A small motor drives a robot vacuum's roller through a toothed belt of 2 mm pitch (GT2), 4 mm wide. This pulley sits on the motor's shaft and must turn a 36-tooth pulley 22.7 mm away at a third of its speed. Distances are from the motor's mounting face: the shaft, 2.3 mm thick, ends at 13.6 and is knurled from 9.0 on, the belt runs from 8.4 to 12.4, and a cover begins at 14.2. The large pulley has a flange only on the belt's motor side. The motor turns at 8,400 rpm and gives 0.023 N m at its peak, in a dusty case. The yearly need is 100,000.

A third of the speed against 36 teeth means 12 teeth, a pitch diameter of 7.64 and an outside diameter of 7.1. The peak belt pull is 0.023 N m/3.82 mm = 6 N. The belt wraps about 140°, so four to five teeth share it, little more than 1 N each. Acetal carries that and runs well against the belt, and at this volume moulding gives the teeth without cutting.

The toothed part runs from 7.4 to 12.6, so the 4 mm belt has room at both sides. The only flange, 1 thick and 9.1 across, is at the outer end. Together with the large pulley's inner flange it traps the belt, and the pulley can be pressed on with the belt already round it.

The bore is 2.23, so the knurl bites and no screw is needed. It ends flush with the shaft at 13.6, clear of the cover by 0.6.

CAD program (CadQuery, mm):

```python
"""Small pulley."""

import math
import cadquery as cq

KNURL = 0.02
SMALL_PULLEY = 12
BELT_PITCH = 2
BELT_W = 4
BELT_Z = 8.4
ROLLER_MOTOR_HOLES = 16

KNURL_BITE = 0.09


def pulley_radius(count):
    return count * BELT_PITCH / (2 * math.pi) - 0.254  # GT2 belt


ROLLER_CAN = (27.7, 38, 8, 2.3, 2.5, ROLLER_MOTOR_HOLES)

top = BELT_Z + BELT_W + 0.2
radius = pulley_radius(SMALL_PULLEY)
bore = ROLLER_CAN[3] + KNURL - KNURL_BITE

result = (
    cq.Workplane("XY", origin=(0, 0, BELT_Z - 1))
    .circle(radius)
    .extrude(top - (BELT_Z - 1))
    .faces(">Z")
    .workplane()
    .polarArray(radius - 0.2, 0, 360, SMALL_PULLEY)
    .circle(0.56)
    .cutThruAll()
    .faces(">Z")
    .workplane()
    .circle(radius + 1)
    .extrude(1)
    .faces("<Z")
    .workplane()
    .cskHole(bore, bore + 2 * 0.3, 90)
)
```
